A battery drawer slides out of a tubular hull on this rail. Positions run from the middle of the closed drawer, positive inward; heights run from the rail's top.

1. Two hull ribs carry it, at −145 and +65 mm. Each has two M6 threads 56 mm apart, and may stand 2 mm off its place.
2. The drawer's runners grip both edges in slots 161.2 mm wide and 10.6 mm high. They begin 55 mm from the centre line, and leave 8 mm between rail and drawer. The slots flare over the last 15 mm at both ends of the drawer.
3. The loaded drawer weighs up to 100 kg, is 400 mm long, and pulls out 280 mm. It is put back by hand from the outer end.
4. A stop plate closes against the outer end at −200 mm. It has two 5.5 mm holes, 35 mm either side of the centre and 5 mm down.
5. An M8 thumb screw from below, at −172 mm, limits the pull.

Twenty a year.

The runners' slots ask for a flat bar of 160 × 10 mm, which leaves 0.6 mm at each edge and in height. It is sawn from 6061 flat bar to 400 mm, the drawer's own length, then drilled and tapped.

The worst case is the drawer pulled out. Its weight then acts 80 mm beyond the rail. The slots grip only up to their flare, 105 mm inside the rail's end, so the drawer presses that end with 981 × 185/105 = 1.7 kN. Over the 55 mm to the first rib this makes 95 N·m, or 41 MPa across the section with its two holes.

Those holes are 10 mm for M6 screws, so the rail can be set straight with the ribs 2 mm off either way. An M6 head is hardly wider than such a hole, so each screw must have a large washer, 18 mm across and 1.6 mm thick. With a button head it stands 4.9 mm high, within the 8 mm under the drawer.

The outer end narrows by 6 mm a side over 15 mm, which guides the runners on when a heavy drawer comes in crooked. The same end has two M5 threads, 14 mm deep, for the stop plate. An M8 thread goes through at −172 mm.

The part in FreeCAD (millimetres):

```python
"""Short keel."""

import FreeCAD as App
import Part
from FreeCAD import Vector

PITCH = {3: 0.5, 4: 0.7, 5: 0.8, 6: 1, 8: 1.25, 10: 1.5, 12: 1.75}
LOCK_THREAD = 14
RIBS = ((570, 780), (1060, 1270, 1480), (2180, 2390))
KEEL_W = 160
KEEL_T = 10
KEEL_BOLT_Y = 28
KEEL_HOLE = 10
DRAWERS = (715, 1250, 2245)
SHORT_KEEL_L = 400
MOUTH_L = 15
KEEL_TAPER = 6
LOCK_Y = 35
OUT_STOP_X = -172
OUT_STOP = (8, 16)
DOWN = Vector(0, 0, -1)

SIDES = (-1, 1)
LOCK_HOLES = [Vector(-SHORT_KEEL_L / 2, s * LOCK_Y, -KEEL_T / 2) for s in SIDES]
SHORT_KEEL_HOLES = [Vector(s - DRAWERS[0], side * KEEL_BOLT_Y, 0) for s in RIBS[0] for side in SIDES]


def bore(shape, places, d, depth, direction=DOWN):
    return shape.cut([Part.makeCylinder(d / 2, depth, p, direction) for p in places])


def tap(shape, places, d, depth, direction=DOWN):
    """A blind thread, drilled three pitches deeper."""
    shape = bore(shape, places, d, depth, direction)
    return bore(shape, places, d - PITCH[d], depth + 3 * PITCH[d], direction)


def keel_bar(start, end):
    half = [(start, KEEL_W / 2 - KEEL_TAPER), (start + MOUTH_L, KEEL_W / 2), (end, KEEL_W / 2)]
    outline = half + [(x, -y) for x, y in half[::-1]]
    points = [Vector(x, y, -KEEL_T) for x, y in outline + outline[:1]]
    return Part.Face(Part.makePolygon(points)).extrude(Vector(0, 0, KEEL_T))


keel = keel_bar(-SHORT_KEEL_L / 2, SHORT_KEEL_L / 2)
keel = bore(keel, SHORT_KEEL_HOLES, KEEL_HOLE, KEEL_T)
keel = bore(keel, [Vector(OUT_STOP_X, 0, 0)], OUT_STOP[0], KEEL_T)
keel = tap(keel, LOCK_HOLES, 5, LOCK_THREAD, Vector(1, 0, 0))

result = keel
Part.show(result)
```
